- What it does: steers the tilting head of a small tripod, and locks it when twisted.
- Interface, from the face that it bears on (a steel washer, 12 mm across): a 6.4 mm hole runs inward for 27.6 mm. A trapped M6 nut lies with its near face 18.4 mm in and is 5.2 mm thick.
- Twisting must pull the nut outward with at least 430 N, to close a clamp. A firm hand gives about 1 N·m.
- The hand steers with up to 30 N, some 100 mm from the washer.
- It is held by bare or gloved hands, outdoors, from -10 to +40 °C.
- Keep it light, since it hangs on one side of the head.
- 60,000 a year.

Steering bends the handle most at the washer: 30 × 100 = 3,000 N·mm. Steel should carry that, so I mould an ABS grip on a standard M6 × 80 hexagon bolt. On the 6 mm shank it is 3,000 / 21.2 = 142 MPa, easy for class 8.8. The bolt's head lies 55 mm up the grip, where its flats take the twist. The other 25 mm stand out and pass through the nut by 1.4 mm.

One newton-metre pulls with about 1,000 / (0.2 × 6) = 830 N, nearly twice what the clamp needs. That force squeezes the 10 mm neck between bolt head and washer: over 50 mm² it is 17 MPa. Creep of the ABS there is to be tested.

The grip swells to 20 mm for the hand, with four tapering grooves against slipping, and is 135 mm long. It is cored from the free end to walls of about 2 mm, which saves weight and avoids sink marks there. Just under the bolt's head the ABS is still 5 mm thick, so a sink mark may show.

CAD program (FreeCAD, mm):

```python
"""Handle. A hollow, grooved grip, moulded on the head of an M6 hexagon bolt; its origin is on the bearing face."""

import math

import FreeCAD as App
import Part
from FreeCAD import Vector

HANDLE_L = 135
HANDLE_HEAD = 55
GRIP_R, GRIP_WIDEST, GRIP_GROOVES = 10.1, HANDLE_L - 4, 4
BOLT_D, BOLT_ACROSS, BOLT_HEAD_H = 6, 10, 4


def corner_arc(before, corner, after, radius):
    """Arc that rounds a corner between two straight lines."""
    a = (before - corner).normalize()
    b = (after - corner).normalize()
    middle = (a + b).normalize()
    angle = a.getAngle(b) / 2
    reach = radius / math.tan(angle)
    return Part.Arc(
        corner + a * reach,
        corner + middle * (radius / math.sin(angle) - radius),
        corner + b * reach,
    )


points = [Vector(x, 0, z) for x, z in [
    (0, 0), (5, 0), (5.4, 38), (9.2, 62), (GRIP_R, GRIP_WIDEST), (10, HANDLE_L), (7.8, HANDLE_L),
    (7, 66), (5.5, HANDLE_HEAD + 6.5), (0, HANDLE_HEAD + 6.5),
]]
waist = corner_arc(points[1], points[2], points[3], 40)
shoulder = corner_arc(points[2], points[3], points[4], 40)
rim = corner_arc(points[4], points[5], points[6], 1.8)
half = Part.Wire([
    Part.makePolygon([rim.EndPoint] + points[6:] + points[:2] + [waist.StartPoint]),
    waist.toShape(),
    Part.LineSegment(waist.EndPoint, shoulder.StartPoint).toShape(),
    shoulder.toShape(),
    Part.makePolygon([shoulder.EndPoint, points[4], rim.StartPoint]),
    rim.toShape(),
])
handle = Part.Face(half).revolve(Vector(0, 0, 0), Vector(0, 0, 1), 360)

# Tapered grooves along the grip
grooves = []
for i in range(GRIP_GROOVES):
    angle = math.radians(45 + i * 360 / GRIP_GROOVES)
    foot = Vector(GRIP_R * math.cos(angle), GRIP_R * math.sin(angle), 50)
    grooves.append(Part.makeCone(3 / 2, 1.4 / 2, HANDLE_L - 10 - 50, foot))

# Room for the bolt: its hexagon head and its shank
corner_r = BOLT_ACROSS / math.cos(math.pi / 6) / 2
corners = [
    Vector(corner_r * math.cos(i * math.pi / 3), corner_r * math.sin(i * math.pi / 3), HANDLE_HEAD)
    for i in range(6)
]
head = Part.Face(Part.makePolygon(corners + corners[:1])).extrude(Vector(0, 0, BOLT_HEAD_H))
shank = Part.makeCylinder(BOLT_D / 2, HANDLE_HEAD)

result = handle.cut(grooves).cut(head).cut(shank)
Part.show(result)
```
